On each drone rotor two folding blades swing on upright M5 bolts, 50 apart, with the rotor's axis midway. A hub holds the bolts' lower ends by a bar only 3.5 thick and about 21 wide at its root, 19 from the axis. We want a piece that ties the upper ends together.

It lies on the steel bushes of the pivots, 9.8 across, and covers wave washers of 20. The blade roots below are 24 across. The bolts' button heads, 9.5 wide, bear on top. Nothing stands above.

Each blade lifts up to 75 N, about 240 mm outside its pivot. The middle of the hub's bar lies 9.75 below this piece's underside. The blades also pull outward, which relieves this piece. It spins at up to 4,100 rpm in spray. Make 1,800 a year.

Without a tie each blade's lift would bend the hub's bar alone: 75 N × 246 mm is 18.5 N m, or about 430 MPa in a section 21 x 3.5. 6061-T6 yields at about 276. With the tie the moment becomes a push and a pull between strap and bar, whose middles lie 11.25 apart: 18 N m / 11.25 mm = 1.6 kN.

A flat strap, 3 thick, takes that easily. At its 18 mm waist it sees 1,600 / 54 = 30 MPa, even if the blades' outward pull is left out. The ends are round and 24 across, so they cover washers and blade roots, and 8 mm fillets lead into the waist.

The outline is laser cut from 6061-T6 sheet. The two 5.1 holes are drilled in a jig, since their pitch sets the rotor's balance and the bolts' fit. Tumbling takes off the burr, and anodising guards against spray.

CAD program (FreeCAD, mm):

```python
"""Hub strap."""

import FreeCAD as App
import Part
from FreeCAD import Vector
import math

BLADE_PIVOT = 25
BLADE_ROOT_D = 24
BLADE_BOLT_HOLE = 5.1
HUB_WAIST = 18
STRAP_T = 3
Z = Vector(0, 0, 1)
BOTH = (1, -1)

PIVOT_SPOTS = [(s * BLADE_PIVOT, 0) for s in BOTH]


def hub_bar(z):
    root_r, fillet_r = BLADE_ROOT_D / 2, 8
    waist = HUB_WAIST / 2

    # fillet centre, tangent to the waist line and the blade root circle
    cy = waist + fillet_r
    dx = math.sqrt((root_r + fillet_r) ** 2 - cy ** 2)
    centre = Vector(BLADE_PIVOT - dx, cy, z)
    pivot = Vector(BLADE_PIVOT, 0, z)
    start = Vector(centre.x, waist, z)
    end = pivot + (centre - pivot) * (root_r / (root_r + fillet_r))
    middle = centre + ((start + end) * 0.5 - centre).normalize() * fillet_r

    def corner(sx, sy):
        return [Vector(sx * p.x, sy * p.y, z) for p in (start, middle, end)]

    # counterclockwise, half the outline at a time
    edges = []
    for s in BOTH:
        before, near, far = corner(s, -s), corner(s, s), corner(-s, s)
        tip = Vector(s * (BLADE_PIVOT + root_r), 0, z)
        edges += [
            Part.Arc(before[2], tip, near[2]).toShape(),
            Part.Arc(near[2], near[1], near[0]).toShape(),
            Part.LineSegment(near[0], far[0]).toShape(),
            Part.Arc(far[0], far[1], far[2]).toShape(),
        ]
    return Part.Face(Part.Wire(edges))


strap = hub_bar(0).extrude(Z * STRAP_T)
for x, y in PIVOT_SPOTS:
    strap = strap.cut(Part.makeCylinder(BLADE_BOLT_HOLE / 2, STRAP_T + 2, Vector(x, y, -1)))

result = strap
Part.show(result)
```
